Each robot has three of these pivot pins, so we need 360 a year. A pin is fixed in the eye of one link and sticks out to carry the next.

Measure from the eye's back face. The eye is 50 thick with a 52 mm bore, and has three M6 threads on a 68 circle in that back face. The next link starts at 55. Inside it are a seal for a 50 mm shaft, from 55 to 63, and two taper roller bearings of 40 mm bore, back to back, with their inner rings between 64.5 and 110.5. A self-locking slotted nut, M40 x 1.5 and 9 thick, closes them up.

At worst a link pulls with 20 kN, acting in the middle of the eye's thickness. The pin must neither turn nor creep out under a load that reverses at every cycle.

A reversing load would work a loose pin out, so the pin is pressed: 52.05 in the 52 bore. A head, 82 by 8, stops it at the eye's back face, and three M6 screws through the head keep it from turning or backing out. The last millimetre of the seat tapers to 50 and leads it in.

Beyond the eye it steps down in the order of assembly: 50 for the seal and the bearing's shoulder, 40.02 for the inner rings, then the thread. Seats and thread are turned in one chucking, which keeps eye and bearings in line; the seats are ground afterwards.

The weakest place is the shoulder at 64.5, where the pin is 40 across. There 20 kN acts at 39.5 mm: 790 N m / 6.28 cm³ = 126 MPa. Quenched and tempered to 900 MPa, 42CrMo4 bears about 340 MPa of reversed bending at this size. But a sharp corner at the step would raise the stress some 2.5 times, to 315 MPa, and leave next to no margin for fatigue. So this corner has a radius of 0.8, which clears the 1 mm corner of the bearing's inner ring: the factor is then about 2, the stress 252 MPa, and the margin 1.35. The thread ends 2 past the nut.

The model, in CadQuery:

```python
"""Link pin."""

import cadquery as cq

PRESS = 0.05
SNUG = 0.02
CLEAR = {3: 3.4, 4: 4.5, 5: 5.5, 6: 6.6, 8: 9, 10: 11, 12: 13.5, 16: 17.5, 20: 22}


class SMALL:
    """The sizes of a pivot with 40 mm bearings."""

    bore, t, c = 40, 19, 14.5
    land = 50
    nut_t, sleeve = 9, 8


SEAT_FLOOR = 14
EYE_T, EYE_GAP = 50, 5  # the eye that a pin is pressed into, and its distance from the next link
PIN_SEAT, PIN_HEAD, PIN_HEAD_T, PIN_CIRCLE = 52, 82, 8, 68
SHOULDER_R = 0.8  # in the corner at the bearing's shoulder, against fatigue; it clears the inner ring's corner of 1


def overhung_levels(pivot):
    """Counted away from the eye, from the outer link's face on the eye's side: the first bearing's inner ring, the sleeve between the outer rings, and the nut."""
    return SEAT_FLOOR + pivot.c - pivot.t, SEAT_FLOOR + pivot.c, SEAT_FLOOR + pivot.c + pivot.sleeve + pivot.t


start = EYE_T + EYE_GAP
shoulder, _, nut = (start + level for level in overhung_levels(SMALL))
end = nut + SMALL.nut_t + 2
seat, thread = (SMALL.bore + SNUG) / 2, nut - 4
TIGHT_PIN = (PIN_SEAT + PRESS) / 2

LINK_PIN = [
    (0, -PIN_HEAD_T),
    (PIN_HEAD / 2 - 1, -PIN_HEAD_T),
    (PIN_HEAD / 2, -PIN_HEAD_T + 1),
    (PIN_HEAD / 2, -0.5),
    (PIN_HEAD / 2 - 0.5, 0),
    (TIGHT_PIN, 0),
    (TIGHT_PIN, EYE_T - 1),
    (SMALL.land / 2, EYE_T),
    (SMALL.land / 2, shoulder - 1),
    (SMALL.land / 2 - 1, shoulder),
    (seat, shoulder),
    (seat, thread - 1),
    (SMALL.bore / 2, thread),
    (SMALL.bore / 2, end - 1.5),
    (SMALL.bore / 2 - 1.5, end),
    (0, end),
]

pin = cq.Workplane("XZ").polyline(LINK_PIN).close().revolve(360, (0, 0), (0, 1))

# the inner corner at the bearing's shoulder
pin = pin.edges(
    cq.selectors.BoxSelector(
        (-seat - 1, -seat - 1, shoulder - 0.1),
        (seat + 1, seat + 1, shoulder + 0.1),
        boundingbox=True,
    )
).fillet(SHOULDER_R)

# screw holes through the head
pin_holes = (
    cq.Workplane("XY", origin=(0, 0, -PIN_HEAD_T))
    .polarArray(PIN_CIRCLE / 2, 90, 360, 3)
    .circle(CLEAR[6] / 2)
    .extrude(PIN_HEAD_T)
)

result = pin.cut(pin_holes)
```
